To balance an uneven roast, a grill's spit has an adjustable arm outside the fire, and this weight goes on its end. The arm is 6 mm wire with 17 mm of M6 thread; its tip lies 91 mm from the spit's axis at full reach. A locknut 5 mm thick shares the thread. At that reach the weight alone should give at least 0.25 N m. The arm turns with the spit in a plane 30 mm outside the edge of the grill's lid, and the weight should pass the lid with 10 mm to spare. It meets steam, fat and weather in use. The yearly quantity is 20,000.

The lid sets the width: 30 mm less 10 mm of clearance allows a radius of 20 mm. I take a cylinder 35 mm in diameter, which leaves 12.5 mm.

Steel is dense and cheap. At 40 mm long the weight is 300 g. Screwed 10 mm onto the arm, its centre lies 101 mm from the spit's axis, which gives 0.3 kg × 9.81 × 0.101 m = 0.30 N m.

The only feature is a blind M6 hole in one end, tapped 13 mm deep and drilled to 17 mm. The arm enters 10 mm, so it never bottoms, and the locknut has room on the remaining thread.

It is turned, tapped and parted from 11SMnPb30 bar, a grade chosen for fast cutting since the load is trifling. The edges have 1 mm chamfers, kind to hands, and the surface is nickel and chrome plated.

CAD program (CadQuery, mm):

```python
"""Counterweight."""

import cadquery as cq

BREAK = 0.5  # half the chamfer on the edges
ARM_D = 6
ARM_PITCH = 1
WEIGHT_D = 35
WEIGHT_L = 40
WEIGHT_TAP = 13
WEIGHT_DRILL = 17

weight = (
    cq.Workplane("XY")
    .circle(WEIGHT_D / 2)
    .extrude(-WEIGHT_L)
    .edges("%CIRCLE")
    .chamfer(2 * BREAK)
    .faces(">Z")
    .workplane(origin=(0, 0, 0))
    .hole(ARM_D, WEIGHT_TAP)
    .faces(">Z")
    .workplane(origin=(0, 0, 0))
    .hole(ARM_D - ARM_PITCH, WEIGHT_DRILL)
)

result = weight
```
